Small driving pulley for a solar toy boat, 2,000 a year.

It goes on a motor shaft 2 mm in diameter, with its end knurled to 2.1 mm. Measured from the motor's face, the shaft is 8 mm long, a fixed boss 6.2 mm in diameter stands out 1.5 mm, and the belt's plane is at 7 mm. The pulley must not rub on the boss, and its position should not depend on the builder's eye.

The belt is a soft round rubber cord, 0.8 mm thick, stretched to about 0.2 N in each run. It drives a pulley of 34.4 mm pitch diameter, and we want a reduction of about seven. On the boat's solar panel the motor gives 0.85 mN·m at most, and its bearings take 0.12 of that under the belt's pull. The belt lies round 134° of the small pulley. The belt will often be wet and must still grip.

A pitch diameter of 4.8 mm gives 34.4 / 4.8 = 7.2 to 1 and bends the belt round six times its own thickness. Anything much smaller would flex the rubber harder and leave little wall over the shaft.

Grip comes from the groove. Its flanks close at 36°, so the cord wedges and the friction is multiplied by 1 / sin 18° = 3.2. The root is 0.5 mm wide, narrower than the cord, which therefore never bottoms. With a wet friction of 0.3, taken as typical, one run can pull 9.6 times as hard as the other before the belt slips. The two pull 0.4 N together, so the pulley passes on 0.4 × 2.4 × 8.6 / 10.6 = 0.78 mN·m. The motor has 0.85 - 0.12 = 0.73 for it, so the wet belt grips, with little to spare.

The bore is 1.95 mm, a press on the knurl, and it is blind. It is 6 mm deep. When the shaft's end meets its floor, the groove lies at 7 mm and the hub stops 0.5 mm short of the boss. The builder just presses until it stops.

It is turned from acetal bar in one chucking, so bore and groove run true to each other. The rim is 6.5 mm across. The 5 mm hub toward the motor holds half the length of the bore, and 0.9 mm of wall remains under the groove.

The model, in CadQuery:

```python
"""Motor pulley. About Z, with the belt at z = 0 and the hub toward the motor, +Z."""

from math import radians, sin, tan
import cadquery as cq

LEAD_IN = 0.3  # chamfers on the bore's mouth and the hub's end
BELT_D, BELT_Y = 0.8, 1
PINION_D, PINION_PITCH_D, PINION_RIM, PINION_HUB_D = 6.5, 4.8, 4, 5  # motor pulley; the belt bends round six times its cord
PINION_GROOVE_ANGLE, PINION_ROOT_WIDTH = 36, 0.5  # the belt wedges in the groove
PINION_BORE = 1.95  # pressed on the motor's shaft, whose end is knurled to 2.1
PINION_GAP = 0.5  # to the motor's boss, when the shaft's end is home on the bore's flat floor
MOTOR_FACE_Y = -6
MOTOR_BOSS_HEIGHT = 1.5
MOTOR_SHAFT_LENGTH = 8
PINION_DEPTH = MOTOR_SHAFT_LENGTH - MOTOR_BOSS_HEIGHT - PINION_GAP
PINION_HUB = BELT_Y - MOTOR_FACE_Y - MOTOR_BOSS_HEIGHT - PINION_GAP - PINION_RIM / 2


def pinion_groove(radius):
    """The corners of the motor pulley's groove on its +Z side, as (radius, z): at the root, and at that radius."""
    half = radians(PINION_GROOVE_ANGLE / 2)
    apex = PINION_PITCH_D / 2 - BELT_D / 2 / sin(half)
    return [(apex + PINION_ROOT_WIDTH / 2 / tan(half), PINION_ROOT_WIDTH / 2), (radius, (radius - apex) * tan(half))]


flank = pinion_groove(PINION_D / 2)
bore, half = PINION_BORE / 2, PINION_RIM / 2
end = half + PINION_HUB
floor = end - PINION_DEPTH
section = [
    (0, -half), (PINION_D / 2, -half), *[(r, -z) for r, z in flank[::-1]], *flank, (PINION_D / 2, half),
    (PINION_HUB_D / 2, half), (PINION_HUB_D / 2, end - LEAD_IN), (PINION_HUB_D / 2 - LEAD_IN, end),
    (bore + LEAD_IN, end), (bore, end - LEAD_IN), (bore, floor), (0, floor),
]
pulley = cq.Workplane("XZ").polyline(section).close().revolve(360, (0, 0), (0, 1))

result = pulley
```
